Needed: an outer bearing carrier for a valve shaft, which also closes the seal chamber in the flange behind it. The datum is the flat on the flange; distances count outward along the shaft.

- Seal chamber: 21.5 mm bore, its mouth flared to 24 mm over the first 2.2 mm. The seals must be held in at −6.
- Flange threads: three M4, 8 mm deep, on 16 mm radius at 90, 210 and 330 degrees.
- Shaft: 14 mm up to 2.9, then 12 mm. Its step should have 0.1 mm play against the bearing.
- Bearing: a bought bronze bush, 12 × 16 × 20 mm.
- A thrust washer, 18 mm across, runs on the outer face at 23.
- A flat guard plate also lies on that face, held by two M4 screws 16 mm either side of the shaft.
- The drive pushes sideways on the bearing with 2.1 kN at 13.
- Ordinary workshop air; 300 a year.

All the faces share one axis, so this is a lathe part in 304, 44 mm across and 29 mm long, of which the body takes 23 mm.

A 6 mm spigot of 21.46 mm diameter enters the seal chamber. It centres the bearing to 0.02 mm a side, carries the side load and holds the seals at −6. The 16 mm bore runs right through. The bush, pressed in flush with the outer face, ends at 3 and leaves the shaft's step its 0.1 mm.

Between the chamber's flared mouth and its own 0.5 mm chamfer, the spigot bears from −2.2 to −5.5. The load also tips the housing, with 2.1 kN × 16.85 mm = 35 Nm from the middle of that length. Shared by three M4 screws about the rim, the worst takes about 690 N, well within an M4.

Their heads are sunk 4.4 mm, because guard plate and washer need a flat face. The guard's two M4 threads lie between them on the same 16 mm radius, 8 mm deep.

The part in CadQuery (millimetres):

```python
"""Shaft housing."""

from math import cos, radians, sin, tan
import cadquery as cq

PITCH = {3: 0.5, 4: 0.7, 5: 0.8, 6: 1, 8: 1.25, 10: 1.5, 12: 1.5}  # M12 is fine
GLAND_D = 21.5
HOUSING_D, HOUSING_L, HOUSING_BORE, SPIGOT_L, HOUSING_PCR, SINK = 44, 23, 16, 6, 16, 4.4
HOUSING_HOLES = [(HOUSING_PCR * cos(radians(a)), HOUSING_PCR * sin(radians(a))) for a in (90, 210, 330)]
GUARD_HOLES = [(-HOUSING_PCR, 0), (HOUSING_PCR, 0)]


def turned(*points):
    return cq.Workplane("XZ").polyline(points).close().revolve(360, (0, 0), (0, 1))


def drilled(d, depth):
    """A blind hole below z = 0 that ends in a 140 degree point."""
    return turned((0, 0), (d / 2, 0), (d / 2, -depth), (0, -depth - d / 2 * tan(radians(20))))


def tapped(d, depth):
    hole = cq.Workplane("XY").circle(d / 2).extrude(-depth)
    return hole.union(drilled(d - PITCH[d], depth + 2 * PITCH[d]))


spigot = cq.Workplane("XY").circle(GLAND_D / 2 - 0.02).extrude(-SPIGOT_L)
housing = (
    cq.Workplane("XY")
    .circle(HOUSING_D / 2)
    .extrude(HOUSING_L)
    .union(spigot)
    .faces("<Z or >Z")
    .edges()
    .chamfer(0.5)
    .faces(">Z")
    .workplane(origin=(0, 0, HOUSING_L))
    .hole(HOUSING_BORE)
    .pushPoints(HOUSING_HOLES)
    .cboreHole(4.5, 7.5, SINK)
)
for x, y in GUARD_HOLES:
    housing = housing.cut(tapped(4, 8).translate((x, y, HOUSING_L)))

result = housing
```
